Under each of a drone's motors is a small box, open below, with the speed controller in it. This part closes the opening enough to keep the controller in, while letting its heat out.

With x outward from the rotor's axis, the box runs from x -59.5 to 50.5 and is 43 mm wide. Its two rear corners are bevelled by 5 mm; the front is an arc that begins at x 42. M2 threads, 5 mm deep, lie at x -54.5, y ±17 and x 41.5, y ±17.5. The controller measures up to 70 x 35 mm, weighs little, and has bare solder joints.

It hangs at the end of a long arm, so grams count. Dust and drizzle reach it. 1,200 a year.

Bare joints close by call for an insulator. A 1 mm phenolic laminate sheet provides that, at about half the weight of aluminium, and it is routed in one go.

I make it an open frame. The outline follows the box, so no edge stands out to catch. A 74 x 33 mm window, centred at x -9, leaves 5 mm along each side. A full-sized controller, 35 mm wide, rests on both edges when it lies in the middle, and most of its face is open to the air. A tie or tape has to keep it there, and to hold a narrower one. The window's corners have 5 mm radii, which keeps cracks from starting there.

Four 2.2 mm holes take M2 screws; a 5 mm long screw reaches 4 mm into the threads. There is also a 20 x 3 mm slot near the nose, at x 44.

The part in build123d (millimetres):

```python
"""Mount cover."""

from build123d import *

M2_CLEAR = 2.2
MOUNT_W = 43
MOUNT_BACK, MOUNT_SHOULDER, MOUNT_NOSE, MOUNT_BEVEL, MOUNT_CORNER = 59.5, 42, 50.5, 5, 3
COVER_SCREWS = ((-54.5, 17), (41.5, 17.5))
COVER_T, COVER_WINDOW, COVER_WINDOW_X, COVER_SLOT, COVER_SLOT_X = 1, (74, 33, 5), -9, (20, 3), 44
COVER_HOLES = [(x, s * y) for x, y in COVER_SCREWS for s in (-1, 1)]


def mount_outline():
    side = MOUNT_W / 2
    with BuildSketch() as outline:
        with BuildLine():
            Polyline((MOUNT_SHOULDER, side), (MOUNT_BEVEL - MOUNT_BACK, side), (-MOUNT_BACK, side - MOUNT_BEVEL),
                     (-MOUNT_BACK, MOUNT_BEVEL - side), (MOUNT_BEVEL - MOUNT_BACK, -side), (MOUNT_SHOULDER, -side))
            ThreePointArc((MOUNT_SHOULDER, -side), (MOUNT_NOSE, 0), (MOUNT_SHOULDER, side))
        make_face()
        fillet([v for v in outline.vertices() if v.X > 0], MOUNT_CORNER)
    return outline.sketch


def cover_openings():
    with BuildSketch() as openings:
        with Locations((COVER_WINDOW_X, 0)):
            RectangleRounded(*COVER_WINDOW)
        with Locations((COVER_SLOT_X, 0)):
            SlotOverall(*COVER_SLOT, rotation=90)
    return openings.sketch


with BuildPart() as cover:
    extrude(mount_outline(), amount=COVER_T)
    extrude(cover_openings(), amount=COVER_T, dir=(0, 0, 1), mode=Mode.SUBTRACT)
    with Locations(*COVER_HOLES):
        Hole(M2_CLEAR / 2)

result = cover.part
```
